In a hand-cranked winder, a horizontal crank drives a vertical pinion through a right angle. This gear sits on the crank. The pinion should make about three turns for each turn of the crank.

Distances run along the crank from the pinion's axis. The pinion has 12 teeth, module 1.25, 20 degrees, shifted outward by 0.3 module, and its teeth span 21.5 to 35.5 mm above the crank's axis. A fixed pillar's face lies at 5.7 mm and a bearing's face at 22.6 mm. The gear must run between them with little end play, because they alone keep it in mesh. The crank is 6 mm, with a 2.5 mm cross hole at 17.4 mm. The cover leaves a radius of 28.5 mm.

Tooth load is about 20 N when the hand pushes with 10 N. Grease at assembly only, some lint. We need 100,000 a year.

Three turns from a 12-tooth pinion calls for about 36 teeth. I take 38, a ratio of 3.17, which puts the pitch radius at 23.75 mm and the rim at 27.7 mm, inside the cover. The teeth stand on the face of a disc, from radius 23.5 to 27.5 mm. Their flanks change with the radius, because the pinion rolls on a different rack at each one.

Acetal, injection-moulded, runs well with one greasing and forms these flanks at no extra work.

Part of the tooth load pushes the gear away from the pinion. A hub that ends 13 mm behind the disc's toothed face takes that to the bearing's face with 0.2 mm of play, and a short nose in front meets the pillar. Six ribs brace the 3 mm web. They slope from the hub and run out just inside the rim, so nothing extra turns close to the cover. The bore is 6.05 mm with a lead-in, and the cross hole goes through the thick of the hub.

The model, in FreeCAD:

```python
"""Crown gear, about its own axis. z = 0 is the disc's toothed face, 9.44 mm from the pinion's axis, and +Z points toward the pinion.

POST_X (the pinion's axis) and CROWN_X (the toothed face) are places along the crank, measured from the middle of the winder.
"""

from math import acos, cos, pi, radians, tan
import FreeCAD as App
import Part
from FreeCAD import Vector

RIB = 1.5
DRAFT = 0.6
ROD = 6  # the crank's diameter
SEAT_D = ROD + 0.05
POST_X = -18
PRESSURE, BACKLASH = radians(20), 0.25
DRIVE_MODULE, Z_CROWN, Z_ROTOR, ROTOR_SHIFT = 1.25, 38, 12, 0.3
CROWN_RADII, CROWN_WEB, CROWN_RIBS, CROWN_RIB_H = (23.5, 25.5, 27.5), 3, 6, 7
CROWN_RIM_R, CROWN_RIB_R = CROWN_RADII[-1] + 0.2, CROWN_RADII[-1] - 0.5  # the ribs run out inside the rim, which turns close under the cover
CROWN_HUB_D, CROWN_HUB_L, CROWN_NOSE_D, CROWN_NOSE_L = 12, 13, 10, 3.5  # hub and nose run between the bearing and the pillar
CROWN_X = POST_X + DRIVE_MODULE * (Z_ROTOR / 2 + ROTOR_SHIFT + 1.25)  # the roots of its teeth
PIN_D = 2.5
PIN_AT = 8


def peg(x, y, d, z0, z1, taper=DRAFT):
    """A drafted round boss or core that is d across at z0 and widens toward z1."""
    height = abs(z1 - z0)
    return Part.makeCone(d / 2, d / 2 + height * tan(radians(taper)), height, Vector(x, y, z0), Vector(0, 0, z1 - z0))


def half_tooth(module, teeth, shift, r, pressure=PRESSURE):
    """Half the angle that an involute tooth covers at radius r."""
    angle = acos(min(1, module * teeth / 2 * cos(pressure) / r))
    return (pi / 2 + 2 * shift * tan(pressure) - BACKLASH / 2 / module) / teeth + tan(pressure) - pressure - tan(angle) + angle


def crown_section(radius):
    """At each radius the crown's tooth is the rack that the pinion rolls on there."""
    rolling = radius * Z_ROTOR / Z_CROWN
    slope = tan(acos(DRIVE_MODULE * Z_ROTOR / 2 * cos(PRESSURE) / rolling))
    root = rolling * (pi / Z_ROTOR - half_tooth(DRIVE_MODULE, Z_ROTOR, ROTOR_SHIFT, rolling)) - BACKLASH / 2 + (CROWN_X - POST_X - rolling) * slope
    height = 2.15 * DRIVE_MODULE
    tip = root - height * slope
    points = [Vector(radius, -root, 0), Vector(radius, root, 0), Vector(radius, tip, height), Vector(radius, -tip, height)]
    return Part.makePolygon(points + points[:1])


def polar_array(shape, count):
    """Copies of the shape, evenly spaced about the Z axis."""
    return [shape.rotated(Vector(0, 0, 0), Vector(0, 0, 1), 360 / count * i) for i in range(count)]


tooth = Part.makeLoft([crown_section(r) for r in CROWN_RADII], True, False, False, 8)
teeth = polar_array(tooth, Z_CROWN)

rib_bottom = -CROWN_WEB - CROWN_RIB_H
rib_top_y = RIB / 2 + CROWN_RIB_H * tan(radians(DRAFT))
rib_points = [
    Vector(0, -RIB / 2, rib_bottom),
    Vector(0, RIB / 2, rib_bottom),
    Vector(0, rib_top_y, -CROWN_WEB),
    Vector(0, -rib_top_y, -CROWN_WEB),
]
rib = Part.Face(Part.makePolygon(rib_points + rib_points[:1])).extrude(Vector(CROWN_RADII[-1], 0, 0))
rib = rib.common(Part.makeCone(CROWN_HUB_D / 2 - 1, CROWN_RIB_R, CROWN_RIB_H, Vector(0, 0, rib_bottom))).Solids[0]
ribs = polar_array(rib, CROWN_RIBS)

pin_hole = Part.makeCylinder(PIN_D / 2, 2 * CROWN_RIM_R, Vector(0, -CROWN_RIM_R, -PIN_AT), Vector(0, 1, 0))
seat = Part.makeCylinder(SEAT_D / 2, CROWN_HUB_L + CROWN_NOSE_L, Vector(0, 0, -CROWN_HUB_L))

disc = Part.makeCylinder(CROWN_RIM_R, CROWN_WEB, Vector(0, 0, -CROWN_WEB))
hub = peg(0, 0, CROWN_HUB_D, -CROWN_HUB_L, 0)
nose = peg(0, 0, CROWN_NOSE_D, CROWN_NOSE_L, 0)

crown = disc.multiFuse([hub, nose] + ribs).removeSplitter()
crown = crown.multiFuse(teeth)
crown = crown.cut(seat)
crown = crown.cut(peg(0, 0, SEAT_D, 2 - CROWN_HUB_L, -CROWN_HUB_L, 10))  # lead-in
crown = crown.cut(pin_hole)

result = crown
Part.show(result)
```
